Please design the suction cup that a take-out robot's vacuum gripper sets on plastic mouldings.

Datum: the underside of the holder's washer, on the screw's axis. The washer is 18 mm across with a 6.4 mm bore. A hollow M6 screw comes up from the work side and clamps the cup against it. The screw's head is 12 mm across and 3 mm thick. All air leaves through the screw, so the joint must seal.

The cup may reach 26 mm below the datum. It lands on smooth spots 36 mm across, up to 1.5 mm off centre.

At 0.6 bar below atmosphere it carries 0.4 kg in a level lift, with a holding force of at least four times the weight. It must survive a 25 N pull, take up 8 mm of height and 15 degrees of slope, and spring back. Some work is thin film. Expect oil and -10 to 70 °C. We need 100,000 a year.

Oil and the need to spring back point to nitrile rubber, 55 Shore A. I transfer mould it in one piece, with ring seams only, so no seam crosses the sealing band.

- **Lip:** 30 mm across. Pressed flat and off centre it covers at most 35.3 mm. It thins to 0.5 mm at the edge.
- **Fold:** 24.4 mm across over a 14 mm throat. Vacuum acts on a circle of about 19.2 mm and gives 17.4 N at free height, against the 15.7 N needed.
- **Fold wall:** 1.2 mm. I estimate 8.4 N to shut it, which leaves 9 N for lifting. A 1.5 mm wall would leave about 1 N.
- **Top wall:** 5 mm, squeezed 0.5 to 1 mm between washer and screw head to seal. The head passes the throat and sits in a 12 mm counterbore.
- **Ribs:** eight round the throat, 2.5 mm behind the lip's edge. They carry film and keep air paths open.

The full 8 mm stroke needs a test, as the flanks may meet just before it.

The model, in build123d:

```python
"""Suction cup. Z runs up from the lip's face; the washer's underside, the brief's datum, is at Z = HEIGHT before the screw is tightened."""

from math import radians, sin, tan
from build123d import *

HEIGHT = 23
LIP_D = 30
NECK_D = 17
NECK_H = 9.5
NECK_EDGE_R = 1.8
HOLE_D = 6  # plain, size for size on the M6 x 1 hollow screw; it centres the cup and is no seal, so the gate lies on its upper edge
TOP_WALL = 5
HEAD_SEAT_D = 12  # counterbore for the screw's 12 x 3 head
SEAM_R = 0.15  # bead round the neck, where the mould's pot plate parts
FOLD_D = 24.4
FLANK_ANGLE = 40  # both flanks and the back of the lip, from the work face
BEND_R = 0.8  # outside of crest and waist
ROOT_R = 0.5  # blend from the neck into the fold
CREST_SEAM_R = 0.1  # fine seam round the crest, where the mould's neck and waist plates part
FOLD_WALL = 1.2
INNER_R = 0.5  # corners inside the bellows
THROAT_D = 14  # passes the screw's head
THROAT_Z = 4.3
LIP_EDGE = 0.5
LIP_LAND = 0.4  # flat ring that meets the work first
RIB_COUNT = 8
RIB_W = 1.4
RIB_SETBACK = 2.5  # their faces, behind the lip's edge
RIB_NOSE_D = 15
RIB_NOSE_R = 0.5
RIB_END_D = 22  # this end and the root lie within the lip's wall
RIB_ROOT_Z = 5
SLOPE = tan(radians(FLANK_ANGLE))
SINE = sin(radians(FLANK_ANGLE))
SEAM_Z = HEIGHT - NECK_EDGE_R
SEAT_Z = HEIGHT - TOP_WALL
ROOT_Z = HEIGHT - NECK_H
CREST_R = FOLD_D / 2 + BEND_R * (1 / SINE - 1)
CREST_Z = ROOT_Z - (CREST_R - NECK_D / 2) * SLOPE
WAIST_R = (LIP_D / 2 + CREST_R - (CREST_Z - LIP_EDGE) / SLOPE) / 2
WAIST_Z = LIP_EDGE + (LIP_D / 2 - WAIST_R) * SLOPE
CHAMBER_R = CREST_R - FOLD_WALL / SINE
CHAMBER_TOP_Z = CREST_Z + (CHAMBER_R - HEAD_SEAT_D / 2) * SLOPE
CHAMBER_BOTTOM_Z = CREST_Z - (CHAMBER_R - THROAT_D / 2) * SLOPE


def corners(sketch, *points):
    """The vertices of a sketch that lie at the given (radius, height) points."""
    return [sketch.vertices().sort_by_distance((r, z, 0))[0] for r, z in points]


# One rib: a round-nosed wedge whose flat face runs out into the cone of the lip
with BuildPart() as rib:
    with BuildSketch(Plane.XZ):
        Polygon((RIB_NOSE_D / 2, RIB_SETBACK), (RIB_END_D / 2, RIB_SETBACK), (RIB_NOSE_D / 2, RIB_ROOT_Z), align=None)
    extrude(amount=RIB_W / 2, both=True)
    fillet(rib.edges().filter_by(Axis.Z), RIB_NOSE_R)

top_edge, root, crest, waist = (NECK_D / 2, HEIGHT), (NECK_D / 2, ROOT_Z), (CREST_R, CREST_Z), (WAIST_R, WAIST_Z)
chamber = [(THROAT_D / 2, CHAMBER_BOTTOM_Z), (CHAMBER_R, CREST_Z), (HEAD_SEAT_D / 2, CHAMBER_TOP_Z)]
with BuildPart() as cup:
    # Wall: down the outside from the hole to the lip, and back up the inside
    with BuildSketch(Plane.XZ) as wall:
        with BuildLine():
            Polyline(
                (HOLE_D / 2, HEIGHT), top_edge, root,  # neck
                crest, waist,  # fold
                (LIP_D / 2, LIP_EDGE), (LIP_D / 2, 0), (LIP_D / 2 - LIP_LAND, 0),  # lip
                (THROAT_D / 2, THROAT_Z), *chamber,  # throat and bellows chamber
                (HEAD_SEAT_D / 2, SEAT_Z), (HOLE_D / 2, SEAT_Z),  # seat of the screw's head
                close=True,
            )
        make_face()
        fillet(corners(wall, top_edge), NECK_EDGE_R)
        fillet(corners(wall, root), ROOT_R)
        fillet(corners(wall, crest, waist), BEND_R)
        fillet(corners(wall, *chamber), INNER_R)
        with Locations((NECK_D / 2, SEAM_Z)):
            Circle(SEAM_R)
        with Locations((FOLD_D / 2, CREST_Z)):
            Circle(CREST_SEAM_R)
    revolve(axis=Axis.Z)

    # Ribs, evenly spaced round the throat
    with PolarLocations(0, RIB_COUNT, start_angle=180 / RIB_COUNT):
        add(rib.part)

result = cup.part
```
